Ten of these clamp the wires in each contactor, so we need three million a year. The screw turns in an M3 x 0.5 thread, 2 mm long from the pad's front face, and is tightened to 0.8 N m with a size 1 cross-head driver.

It carries a clamp plate, which it must press down and also lift. The plate is 1 mm thick, and its rear face stops 0.4 in front of the pad. Its hole is 3.1 when the screw goes in, and is then punched shut to 2.8 from behind, 0.2 deep; the screw must still turn in it.

A cover closes the front. Its hole is 5.8 at the face and 5.1 at its rear edge, 8.6 in front of the pad. The loosened screw must meet that edge before it leaves its thread, so it can't fall out. Behind the pad there is 8.5 mm of room.

The screw has to keep its plate and stay in its terminal without any added part. It is cold headed from 23MnB4, thread-rolled, hardened to 30 HRC and zinc-plated.

Under the head is a plain neck, 1.3 mm long and 2.68 across. Rolling raises the thread to 3 mm, so the plate's 2.8 hole turns on the neck but cannot pass the thread. About 0.5 mm of end play remains.

The head is 5.6 mm across, more than the cover's 5.1, and 2.4 high. Its rounded edge meets the cover after 5.3 mm of lift. With 8 mm under the head, the point is then still 1.3 mm into the thread. A 0.4 mm chamfer starts it.

Tightening pulls about 0.8 / (0.2 x 0.003) = 1,330 N, or 265 MPa on the thread's 5 mm². The neck is thicker than the thread's root, so it is not the weak place.

The cross recess is a tapered size 1 recess to ISO 4757. In straight walls a size 1 driver, which tapers, would bear only on edges and slip out, and a heading punch needs the taper too. The recess is 2.8 mm across at the top, inside the head's 3 mm flat, and 0.9 mm at its floor, 1.9 mm down. So the ends of its wings slope by 26.5 degrees, and 0.5 mm of head is left between the floor and the underside. The floor is drawn flat; the standard punch gives it its shallow point and small radii.

CAD program (FreeCAD, mm):

```python
"""Terminal screw. M3 pan head screw; the rolled thread stands proud of the neck and keeps the clamp plate on it.

Z = 0 is the head's underside, 1.4 in front of the pad's front face; +Z points to the front.
"""

import math

import FreeCAD as App
import Part
from FreeCAD import Vector

SCREW_D = 3
SCREW_L = 8
HEAD_D = 5.6
HEAD_H = 2.4
SCREW_PITCH = 0.5
POINT_D = 2.2
NECK_D, NECK_L, HEAD_R, CROSS_L, CROSS_W, CROSS_DEPTH = SCREW_D - 0.65 * SCREW_PITCH, 1.3, 1.3, 2.8, 0.8, 1.9
FLOOR_L, FLOOR_W = 0.9, 0.5  # the cross at the recess's floor


def cross_outline(length, width):
    arm = [(length / 2, -width / 2), (length / 2, width / 2), (width / 2, width / 2)]
    half = arm + [(-y, x) for x, y in arm]
    return half + [(-x, -y) for x, y in half]


outline = [(HEAD_D / 2 - HEAD_R, HEAD_H), (0, HEAD_H),
           (0, -SCREW_L), (POINT_D / 2, -SCREW_L), (SCREW_D / 2, (SCREW_D - POINT_D) / 2 - SCREW_L),
           (SCREW_D / 2, -NECK_L), (NECK_D / 2, -NECK_L), (NECK_D / 2, 0), (HEAD_D / 2, 0),
           (HEAD_D / 2, HEAD_H - HEAD_R)]
points = [Vector(x, 0, z) for x, z in outline]
arc_middle = Vector(HEAD_D / 2 - HEAD_R + HEAD_R * math.sqrt(0.5), 0, HEAD_H - HEAD_R + HEAD_R * math.sqrt(0.5))
head_arc = Part.Arc(points[-1], arc_middle, points[0]).toShape()
profile = Part.Face(Part.Wire(Part.makePolygon(points).Edges + [head_arc]))
screw = profile.revolve(Vector(0, 0, 0), Vector(0, 0, 1), 360)

# the size 1 cross recess tapers toward its floor, as the driver and the heading punch do
rims = []
for length, width, z in ((CROSS_L, CROSS_W, HEAD_H), (FLOOR_L, FLOOR_W, HEAD_H - CROSS_DEPTH)):
    corners = [Vector(x, y, z) for x, y in cross_outline(length, width)]
    rims.append(Part.makePolygon(corners + corners[:1]))
cross = Part.makeLoft(rims, True, True)  # solid, with flat walls
screw = screw.cut(cross)

result = screw
Part.show(result)
```
